This beam crosses the rear of a bin filler's welded base and helps to carry the pivot on which the upper half swings.

Measure from the pivot's axis. The beam's middle line lies 100 mm in front of it. Two side beams close in toward the rear, each at 29° to the machine's middle line; at this beam's middle line their inner faces are 319.4 to either side. A second cross beam lies 100 behind the axis. A bearing plate, 170 wide, 234 long and 15 thick, lies on both cross beams, centred on the axis. Under it hangs a bearing housing 130 square, which has to pass between them. A spine butts against the front, at the middle.

All these neighbours are 50 mm square steel tubes, level with each other. The pivot brings up to 1 kN up or down and 0.8 kN sideways. Quantity: 30 a year.

I take the same 50 x 50 x 3 tube in S235 as its neighbours, so that all tops are level and the bearing plate lies flat. The beam's rear face is then 75 mm from the axis, which leaves 10 beside the bearing housing. Its front face is at 125, and the plate ends at 117, so there is a ledge of 8 for the weld. Only 2 of it are flat, as the tube's corner has a radius of 6, but that does for a 3 mm fillet: 3 out from the plate, the corner has dropped by just 0.1.

Both ends are sawn at 29° to butt against the side beams. That makes the front edge 667 long and the rear edge 611.

Strength isn't the issue. If this beam alone took 1 kN at the middle of its 639 mm, the moment would be 160 N m. On 7.8 cm³ that is about 20 MPa. It needs no holes: everything is welded to it, so saw and jig are enough.

CAD program (CadQuery, mm):

```python
"""Pivot beam. The origin is the middle of its left end, not the pivot's axis: x runs along the beam to the right, y to the rear, z up. The pivot's axis stands at x = 319.4, y = 100."""

import math
import cadquery as cq


def sin(degrees):
    return math.sin(math.radians(degrees))


def cos(degrees):
    return math.cos(math.radians(degrees))


PIVOT_Y = 2930
LEFT_STATION = -21.5
BEAM, WALL = 50, 3  # square tube
PIVOT_SPAN = 200
SPLAY = 29  # the side beams to the middle line
TRACK_R = 1800
WHEEL_ANGLE = 12
FORK = (140, 80)
BUFFER_H = 20

STOP_X = FORK[0] / 2 + BUFFER_H
END_ANGLE = WHEEL_ANGLE - LEFT_STATION
END_POST = (
    (STOP_X + BEAM / 2) * cos(END_ANGLE) + TRACK_R * sin(END_ANGLE),
    PIVOT_Y + (STOP_X + BEAM / 2) * sin(END_ANGLE) - TRACK_R * cos(END_ANGLE),
)


def side_beam_at(y):
    """The x of the right side beam's middle line at y."""
    return END_POST[0] - (y - END_POST[1]) * sin(SPLAY) / cos(SPLAY)


PIVOT_BEAM_Y = PIVOT_Y - PIVOT_SPAN / 2
PIVOT_BEAM_X = side_beam_at(PIVOT_BEAM_Y) - BEAM / 2 / cos(SPLAY)

length = 2 * PIVOT_BEAM_X
over = BEAM  # the tube's excess at each end, before the mitres
slant = over * sin(SPLAY) / cos(SPLAY)

bore = (
    cq.Workplane("YZ", origin=(-over, 0, 0))
    .rect(BEAM - 2 * WALL, BEAM - 2 * WALL)
    .extrude(length + 2 * over)
    .edges("|X")
    .fillet(WALL)
)
tube = (
    cq.Workplane("YZ", origin=(-over, 0, 0))
    .rect(BEAM, BEAM)
    .extrude(length + 2 * over)
    .edges("|X")
    .fillet(2 * WALL)
    .cut(bore)
)

# mitred ends, against the side beams
mitres = (
    cq.Workplane("XY")
    .polyline([(-slant, -over), (length + slant, -over), (length - slant, over), (slant, over)])
    .close()
    .extrude(BEAM, both=True)
)

result = tube.intersect(mitres)
```
